Three glowing strips in the domed rear cover show a hand controller's state. This is the piece that the light shines through.

- The cover is a dome of 450 mm radius with a 2.5 mm wall. Each slot has round ends, is 78.4 mm long and 6.9 wide, and its middle is 26 mm from the dome's centre across the slot and 11 mm along it.
- It goes in from behind and must not be pushed out through the slot.
- It carries a circuit board of 68 x 8 x 1.6 mm with four white LEDs facing it. The board has two 2.4 mm holes, 62 mm apart, for 2.2 mm tapping screws.
- The strip should glow evenly, without the LEDs showing as points.
- Indoors, no load but a wiping hand. 300 a year.

An even glow asks for a material that scatters light, and the face has to follow a dome, off its centre. Printing in translucent white resin gives both without a mould.

The lens is 78 x 6.5 mm, which leaves 0.2 mm all round in the slot, and its face stands 0.3 mm proud of the dome. Behind the wall it widens to a flange of 80.6 x 9.1 mm. That overlaps the slot by 1.1 mm on each side, so the strip can't be pushed out, and gives a surface to bond. The flange's front follows the inside of the dome while its back is flat, so it thins to about 1.3 mm at the outer end.

Two bosses, 5 mm across and 4 mm high, hold the board off the strip. The LEDs have room there, and their light spreads before it enters, but with four of them not enough for an even glow. Between the bosses they would stand 14 to 17 mm apart, and the board lies only 8 to 11 mm behind the face, so they would show as four bright patches, and the strip's ends would stay dim. The board's designer is therefore asked for a board 76 mm long, with the same two holes and ten smaller LEDs, up to 2 mm long, that share the same current: eight in steps of 7.5 mm between the bosses, and one beyond each boss, 36 mm from the middle. Those steps are shorter than the light's way to the face, and the LEDs clear the bosses by over 1 mm. At that length the board's outer end would catch the cover's rim by 3 mm, so it goes in 4 mm aside and slides back onto the bosses. Across each boss the gap between LEDs is wider, 9.75 mm, so one strip should be lit with this board in a dim room before the rest are printed. The 1.7 mm holes are 6 mm deep, for the tapping screws to cut their own thread.

The model, in build123d:

```python
"""Light strip. Origin on the dome's axis, 81.5 mm inside its crown; the lit face looks toward -Z."""

from functools import cache
from build123d import *

Z = Vector(0, 0, 1)
UP = (Align.CENTER, Align.CENTER, Align.MIN)
CUT, KEEP = Mode.SUBTRACT, Mode.INTERSECT
DOME_R = 450
DOME_Z = -81.5
COVER_WALL = 2.5
LIGHT_AT, LIGHT_L, LIGHT_W, LIGHT_BACK, LIGHT_BOSS, LIGHT_SCREW = (26, 11), 78, 6.5, -74, 4, 31
MACHINING = {}  # for each piece: its shape before drilling, and its holes


def done(p):
    MACHINING[p.part] = getattr(p, "blank", p.part), getattr(p, "holes", [])
    return p.part


def level(z):
    return Plane.XY.offset(z)


def rods(points, way, d, length, mode=Mode.ADD):
    with Locations(*[Plane(Vector(at), z_dir=way) for at in points]):
        Cylinder(d / 2, length, align=UP, mode=mode)


def dome(inset=0):
    with BuildPart() as p:
        with Locations((0, 0, DOME_Z + DOME_R)):
            Sphere(DOME_R - inset, rotation=(90, 0, 0))
    return p.part


@cache
def make_light_strip():
    bosses = [(LIGHT_AT[0], LIGHT_AT[1] + y, LIGHT_BACK + LIGHT_BOSS) for y in (-LIGHT_SCREW, LIGHT_SCREW)]
    with BuildPart() as p:
        for more, inset in ((0, -0.3), (2.6, COVER_WALL)):  # the lens, and the flange behind the cover
            with BuildPart():
                with BuildSketch(level(LIGHT_BACK)):
                    with Locations(LIGHT_AT):
                        SlotOverall(LIGHT_L + more, LIGHT_W + more, rotation=90)
                extrude(amount=-10)
                add(dome(inset), mode=KEEP)
        rods(bosses, -Z, 5, LIGHT_BOSS)
        rods(bosses, -Z, 1.7, 6, CUT)
    return done(p)


result = make_light_strip()
```
